Closes the greased gearbox that drives two sweeping rollers, and steadies the free ends of its shafts. Datum: front roller's axis, x forward, y up; heights from the case's foot, mm.

- Case rim at height 13.5. Its inside outline is a belt round circles (x, y, radius): (26, −5, 1.7), (23, 25.5, 12.2), (−38, 27, 1.7), (−36.5, 0, 13.9), (0, 0, 13.9).
- Three 2 mm gear pins, fixed in the case, end at 14.7: (11.2, 12.5), (−12.25, 13.8), (−24.25, 13.8). Their spacing varies with the case's shrinkage.
- The gears end at 12.9.
- Two 3 mm roller journals, at (0, 0) and (−36.5, 0), reach 15.3.
- Screws of 2.2: (−38, 27), (−4, 28), (26, −5), (−18.25, 25).
- A chassis wall stands at height 19.5.
- Pin load up to 20 N, shared with the case.
- Fitted by hand, blind; 2,000 a year.

The difficulty is to get three pins and two journals into their holes at once, unseen. A tapered rim, 2.6 mm deep, enters the case first; the pins reach their holes only in the last 1.7 mm. The rim is broken off where the two corner screw posts need room. The large gear stays 4 mm clear of it, so the gear's disc in the program cuts nothing away.

Three round holes would jam when lid and case shrink differently. So the middle pin has a round hole of 2.04 mm, and the two outer ones have slots 0.6 mm longer along x. The slots hold their pins across the row only; along it, the case's end of the pin does the work.

All pin holes are blind, which shuts the pins in. Bosses reach down to height 13, 0.1 mm above the gears, as thrust faces. The journals run in 3.2 mm holes directly in the lid, so it is moulded in acetal, which slides well. The plate is 2 mm thick, and the screw heads stay clear of the chassis wall.

The model, in OpenSCAD:

```openscad
// Head gear lid.

$fn = 96;
eps = 0.01;

WALL = 2;
SLOT_PLAY = 0.6;  // the far holes of a pattern are so much longer than wide, for the mouldings' shrinkage scatters
CLEAR_S = 2.4;
// gears: module, teeth, profile shift
PINION = [0.5, 14, 0.3];
WHEEL_1 = [0.5, 56, -0.3];
PINION_1 = [0.6, 14, 0.3];
BRUSH_GEAR = [0.6, 42, -0.3];
IDLER = [0.6, 20, 0];
// every gearbox has this stack
CASE_H = 13.5;
BOX_H = 15.5;
GEAR_HI = 12.9;
PIN_D = 2;
PIN_L = 14;
PIN_Z = 0.7;

// Centre distance of two gears.
function apart(a, b) = a[0] * ((a[1] + b[1]) / 2 + a[2] + b[2]);

function polar(r, angle, about = [0, 0]) = about + r * [cos(angle), sin(angle)];

SHAFT_1 = apart(PINION, WHEEL_1);
HORN_D = 6;
ROLLERS_APART = 36.5;
HEAD_TURN = 48;
HEAD_GEAR = polar(apart(PINION_1, BRUSH_GEAR), HEAD_TURN);
HEAD_MOTOR = polar(SHAFT_1, HEAD_TURN, HEAD_GEAR);
IDLER_X = (ROLLERS_APART - apart(IDLER, IDLER)) / 2;
IDLERS = [for (x = [IDLER_X, ROLLERS_APART - IDLER_X])
    [-x, sqrt(pow(apart(IDLER, BRUSH_GEAR), 2) - pow(IDLER_X, 2))]];
HEAD_HUBS = [[0, 0], [-ROLLERS_APART, 0]];
HEAD_LUGS = [[-38, 27], [-4, 28], [26, -5]];
HEAD_LID_SCREW = [-ROLLERS_APART / 2, 25];

// The circles round which the head's outline runs: centre, radius.
HEAD_CIRCLES = [
    [HEAD_LUGS[2], 1.5],
    [HEAD_MOTOR, 12],
    [HEAD_LUGS[0], 1.5],
    [HEAD_HUBS[1], 13.7],
    [HEAD_HUBS[0], 13.7]
];

module discs(d, centres) {
    for (at = centres) translate(at) circle(d = d);
}

module pad(d, z0, z1, centres) {
    translate([0, 0, z0]) linear_extrude(z1 - z0) discs(d, centres);
}

// A hole that is lengthened along x.
module slot(d, z0, z1, longer = SLOT_PLAY) {
    hull()
        for (x = [-longer / 2, longer / 2])
            translate([x, 0, z0]) cylinder(h = z1 - z0, d = d);
}

// A chamfer at the mouth of an upright bore or slot, which runs up from z.
module lead_in(d, z, size, longer = 0) {
    hull()
        for (x = longer > 0 ? [-longer / 2, longer / 2] : [0])
            translate([x, 0, z - eps])
                cylinder(h = size + eps, r1 = d / 2 + (size + eps) / 2, r2 = d / 2);
}

module head_plan(grow) {
    hull()
        for (c = HEAD_CIRCLES) translate(c[0]) circle(c[1] + grow);
}

// A tapered rim on the lid, which finds the case's wall before the pins find their holes; it is broken off where posts need room.
module spigot(draft = 10, deep = 4, root = 1) {
    intersection() {
        hull()
            for (c = HEAD_CIRCLES)
                translate([c[0][0], c[0][1], CASE_H - deep])
                    cylinder(h = deep + root,
                             r1 = c[1] + 0.1 - deep * tan(draft),
                             r2 = c[1] + 0.1 + root * tan(draft));
        translate([0, 0, CASE_H - 2.6])
            linear_extrude(2.6 + eps)
                difference() {
                    head_plan(1);
                    head_plan(-1.3);
                    discs(HORN_D + 2, concat(HEAD_LUGS, [HEAD_LID_SCREW]));
                    discs(30, [HEAD_GEAR]);
                }
    }
}

// Blind holes in the thrust bosses: the gear pins slip into the lid. Slotted pins are held across their row only.
module pin_holes(pins, slotted) {
    face = GEAR_HI + 0.1;
    d = PIN_D + 0.04;
    top = PIN_Z + PIN_L + 0.1;
    for (at = slotted) translate(at) {
        slot(d, face - eps, top);
        lead_in(d, face, 0.7, SLOT_PLAY);
    }
    for (at = pins) translate(at) {
        translate([0, 0, face - eps]) cylinder(h = top - face + eps, d = d);
        lead_in(d, face, 0.7);
    }
}

module lid() {
    difference() {
        union() {
            translate([0, 0, CASE_H]) linear_extrude(BOX_H - CASE_H) head_plan(WALL - 0.2);
            spigot();
            pad(5, GEAR_HI + 0.1, CASE_H + eps, concat(IDLERS, [HEAD_GEAR]));
            pad(6, GEAR_HI + 0.1, CASE_H + eps, HEAD_HUBS);
        }
        pin_holes([IDLERS[0]], slotted = [HEAD_GEAR, IDLERS[1]]);
        pad(3.2, GEAR_HI, BOX_H + eps, HEAD_HUBS);
        for (at = HEAD_HUBS) translate(at) lead_in(3.2, GEAR_HI + 0.1, 0.5);
        pad(CLEAR_S, CASE_H - eps, BOX_H + eps, concat(HEAD_LUGS, [HEAD_LID_SCREW]));
    }
}

lid();
```
